Two a year are needed of the upper half of a robot's right hand, which shakes hands and grips with a moving thumb. It includes one fixed finger.

Datum: wrist axis x, z up from the joint with the lower half.
- Wrist shaft: 20 mm, reaching x = 32, with a collar up to x = 1.6. A 6 mm key, 16 long, centred at x = 17, rises to z = 12.5 and carries 1.2 N m.
- Lower half: 3.5 mm tapping screws from below at (16, ±20) and (80, -14). Its finger starts at x = 105 and ends at x = 166, z = -1.5.
- Thumb: axis (80, 14), hub 26 mm up to z = 24, then a 12 mm pin up to z = 40. It swings out on the +y side.
- Servo below the thumb: top at z = 4, ears x = 43 to 97. Its lead has a connector, fixed in the lower half, that stands up into this half to z = 13 at x = 53 to 63, y = -9 to -3. From there the lead loops up to z = 24 and back into the hollow shaft's end.
- Rubber grip pad 42 × 26 × 1.5 mm facing the thumb.
- A visitor pushes with 30 N at the fingertip.

This half must clamp a shaft, carry a pivot and be a finger, so I print it as one hollow PA12 piece. At two a year no mould is worth making.

The joint runs through the wrist axis, so the two halves close round the shaft. The key's slot lies in this half and passes the torque. Three 2.8 mm pilot holes, 12 mm deep, take the screws.

A 32 mm knuckle rises to z = 52 round a 12.5 mm pivot bore, so the thumb's pin is held along almost its whole length. A 27.5 mm recess and an opening on the +y side let hub and thumb swing.

The finger's underside is cut back 1.5 mm, which leaves a 3 mm gap to the other finger. At its root it is a hollow box about 33 mm square with 3 mm walls. With 30 N at the tip, 61 mm from the root, the stress is 1,830/3,300 = 0.6 MPa. The grip pad sits in a 1 mm recess, so it stands 0.5 mm proud. An opening in the floor, x = 38 to 68 and y = -22 to -3, lets loose powder out and the lead's connector in, so it must stay open.

CAD program (FreeCAD, mm):

```python
"""Upper palm."""

import FreeCAD as App
import Part
from FreeCAD import Vector

PALM_H, PALM_OUTLINE = 70, [(2, -29), (60, -29), (166, -14), (166, 10), (100, 10), (100, 29), (2, 29)]
THUMB_AT = (80, 14)
THUMB_TOP = 24
THUMB_PIN = 12
KNUCKLE_D = 32
KNUCKLE_TOP = 52
FINGER_ROOT = 105
FINGER_GAP = 3
GRIP_PAD = (42, 26, 1.5)
GRIP_SUNK = 1
FINGER_GRIP_X = 135
PALM_SERVO_Z, PALM_SCREWS, WRIST_KEY_X = -6, [(16, -20), (16, 20), (80, -14)], 17
PILOT = {2.9: 2.3, 3.5: 2.8, 4.8: 3.8}


def block(x, y, z):
    return Part.makeBox(x[1] - x[0], y[1] - y[0], z[1] - z[0], Vector(x[0], y[0], z[0]))


def boss(place, d, start, end):
    """A cylinder from start to end along the z of the place."""
    return Part.makeCylinder(d / 2, end - start, Vector(place[0], place[1], start))


def prism(outline, start, end):
    points = [Vector(x, y, start) for x, y in outline]
    return Part.Face(Part.makePolygon(points + points[:1])).extrude(Vector(0, 0, end - start))


def grip_seat(x, y, z):
    length, width = GRIP_PAD[0] + 0.6, GRIP_PAD[1] + 0.6
    return block((x - length / 2, x + length / 2), (y, y + GRIP_PAD[2]), (z - width / 2, z + width / 2))


def palm_body():
    """x toward the fingertips, y toward the thumb's side, z along the thumb's pivot."""
    x, y = THUMB_AT
    top = PALM_H / 2

    knuckle = boss(THUMB_AT, KNUCKLE_D, 0, KNUCKLE_TOP)
    knuckle = knuckle.makeFillet(3, [e for e in knuckle.Edges if e.CenterOfMass.z > KNUCKLE_TOP - 0.01])

    palm = prism(PALM_OUTLINE, 0, top)
    palm = palm.makeFillet(2.5, [e for e in palm.Edges if e.BoundBox.ZLength > 1])
    palm = palm.makeFillet(2, [e for e in palm.Edges if e.CenterOfMass.z > top - 0.01])
    cavity = [(38, -26), (60, -26), (162, -11.5), (162, 7), (103, 7), (103, -3), (38, -3)]
    palm = palm.cut(prism(cavity, 4.5, top - 3))
    palm = palm.cut(block((38, 68), (-22, -3), (-5, 5)))  # lets the powder out and the lead's connector through
    palm = palm.fuse(boss(PALM_SCREWS[2], 14, 0, top - 1)).fuse(knuckle).removeSplitter()

    cuts = [
        block((FINGER_ROOT, 200), (-40, 40), (-FINGER_GAP / 2, FINGER_GAP / 2)),
        Part.makeCylinder(10, 33).rotated(Vector(0, 0, 0), Vector(0, 1, 0), 90),  # wrist shaft
        block((WRIST_KEY_X - 8.1, WRIST_KEY_X + 8.1), (-3.05, 3.05), (0, 12.8)),
        block((32, x - 30), (-6, y + 6), (-4, 5)),  # way of the servo's lead
        block((x - 37.8, x + 17.6), (y - 10.4, y + 10.4), (PALM_SERVO_Z, 5)),
        boss(THUMB_AT, 27.5, 0, THUMB_TOP + 0.5),
        boss(THUMB_AT, THUMB_PIN + 0.5, 0, THUMB_TOP + 18),
        block((x, 110), (9.5, 40), (0, THUMB_TOP + 0.5)),  # the thumb swings here
    ]
    cuts += [boss(place, PILOT[3.5], 0, 12) for place in PALM_SCREWS]
    cuts.append(grip_seat(FINGER_GRIP_X, PALM_OUTLINE[3][1] - GRIP_SUNK, PALM_H / 4))
    for tool in cuts:
        palm = palm.cut(tool)
    return palm.removeSplitter()


result = palm_body()
Part.show(result)
```
